A small motor in a sealed plastic capsule under water gives off 5.7 W, and this part must lead that heat to the capsule's wet wall; 50,000 are needed a year. From the motor's axis, the can is 27.7 mm across and 38 mm long, and the capsule's bore round it narrows upward from 47.8 to 47.0 mm. Two self-adhesive gap pads, 50 x 28 x 1 mm, fill the last gap to the wall, and two carrier legs about 5 mm across pass alongside the can at x ±16.6, y -5.6. The part goes on from the +y side, with the motor already on its mounting plate.

Every section along the motor is the same, so I saw the part from an aluminium 6063 extrusion, 28 mm long to match the pads.

A half sleeve, bored to 13.93 mm radius, is bonded to the can with 0.08 mm for the adhesive. It covers only the +y half, because the carrier's legs pass just beyond its ends. Two 1.8 mm spokes lead to an outer shell of 22.9 mm radius. Together they have 100 mm² over 6.6 mm, about 0.3 K/W, so metal is not the bottleneck.

The shell wraps 270 degrees, enough for both pads side by side. Its opening is 30 mm wide, so it slips past the 27.7 mm can from the side. Between shell and capsule 0.6 to 0.9 mm remains, which squeezes the 1 mm pads along their whole length.

Walls are 1.2 mm, with 0.6 mm fillets at the spokes.

The model, in OpenSCAD:

```openscad
// Heat saddle. Leads the motor's 5.7 W through two gap pads to the capsule's wall, which the water cools: 5 K/W in all.

$fn = 96;

MOTOR_D = 27.7;
SADDLE_L = 28;
SADDLE_R = 22.9;
SADDLE_T = 1.2;
SPOKE_ANGLE = 30;
SADDLE_WRAP = 270;

function polar(r, angle) = r * [cos(angle), sin(angle)];

// An arc of width t about the +y axis, with round ends.
module slot_arc(r, wrap, t) {
    start = 90 - wrap / 2;
    end = 90 + wrap / 2;
    steps = wrap / 1.5;
    polygon(concat(
        [for (i = [0:steps]) polar(r + t / 2, start + i * wrap / steps)],
        [for (i = [1:23]) polar(r, end) + polar(t / 2, end + i * 7.5)],
        [for (i = [0:steps]) polar(r - t / 2, end - i * wrap / steps)],
        [for (i = [1:23]) polar(r, start) + polar(t / 2, start + 180 + i * 7.5)]
    ));
}

// Half a sleeve for the motor's can, and two spokes to a shell that follows the capsule's wall.
module saddle_section() {
    inner = MOTOR_D / 2 + 0.08 + SADDLE_T / 2;
    outer = SADDLE_R - SADDLE_T / 2;
    // Fillets where the spokes meet the sleeve and the shell.
    offset(r = -0.6) offset(delta = 0.6) {
        slot_arc(inner, 180, SADDLE_T);
        slot_arc(outer, SADDLE_WRAP, SADDLE_T);
        for (a = [SPOKE_ANGLE, 180 - SPOKE_ANGLE])
            rotate(a) translate([(inner + outer) / 2, 0])
                square([outer - inner, 1.5 * SADDLE_T], center = true);
    }
}

linear_extrude(SADDLE_L) saddle_section();
```
